A servo motor's rear cover has to keep out hose water, and dust and a short immersion as well (IP67), and be opened for brake service. We need the seal between motor and cover.

Both are regular octagons, 184 mm across flats, with corners rounded at 14 mm. The cover's wall is 3 mm thick and follows the edge. Four M5 screws pass on a 166 circle, on the diagonals, through bosses in the cover that end level with its wall and reach 7 mm from the screw's axis. Round each screw stands a metal pad on the motor's back, 7.4 mm across and 0.8 high, on which the cover comes to rest. Inside, the brake's housing opens to a radius of 76, and a plug reaches 86 mm from the centre toward one flat.

Oil mist and warmth from the motor are normal. Each robot has three such motors, so 4,500 a year.

The pads fix the closed gap at 0.8 mm, whatever the screws' torque. A sheet 1 mm thick is therefore squeezed by 20%, enough to seal without crushing. Nitrile rubber stands the oil mist.

It is a flat ring, so a steel-rule die cuts outline, window and holes in one stroke; 4,500 a year covers the die easily.

The outline matches the two housings. Along the flats the ring is 4 mm wide: it covers the cover's 3 mm wall with 1 to spare, and passes the plug with 2 mm. On the diagonals the window comes in to 76 mm, level with the brake's opening, so the screw holes lie within the rubber, with 3.2 mm left on their inner side.

The holes are 7.6 mm and slip over the 7.4 mm pads. These hold the gasket in place while the cover goes on, even on a motor that lies horizontally.

The part in OpenSCAD (millimetres):

```openscad
// Motor gasket.

$fn = 96;

cover_flat = 92;
cover_diagonal = 92;
cover_circle = 166;
cover_screw = 5;
GASKET = 1;

cover_pad = cover_screw + 2.4;
hole = cover_pad + 0.2;
eps = 0.01;

// An eight-sided outline with round corners, from the distances of its sides to the centre.
module eight(flat, diagonal, radius) {
    offset(r = radius) offset(delta = -radius)
        intersection() {
            square(2 * flat, center = true);
            rotate(45) square(2 * diagonal, center = true);
        }
}

module cover_spots() {
    for (k = [0 : 3])
        rotate(45 + 90 * k) translate([cover_circle / 2, 0]) children();
}

module gasket() {
    difference() {
        linear_extrude(GASKET)
            eight(cover_flat, cover_diagonal, 14);
        translate([0, 0, -eps])
            linear_extrude(GASKET + 2 * eps) {
                eight(cover_flat - 4, (cover_circle - hole) / 2 - 3.2, 6);
                cover_spots() circle(d = hole);
            }
    }
}

gasket();
```
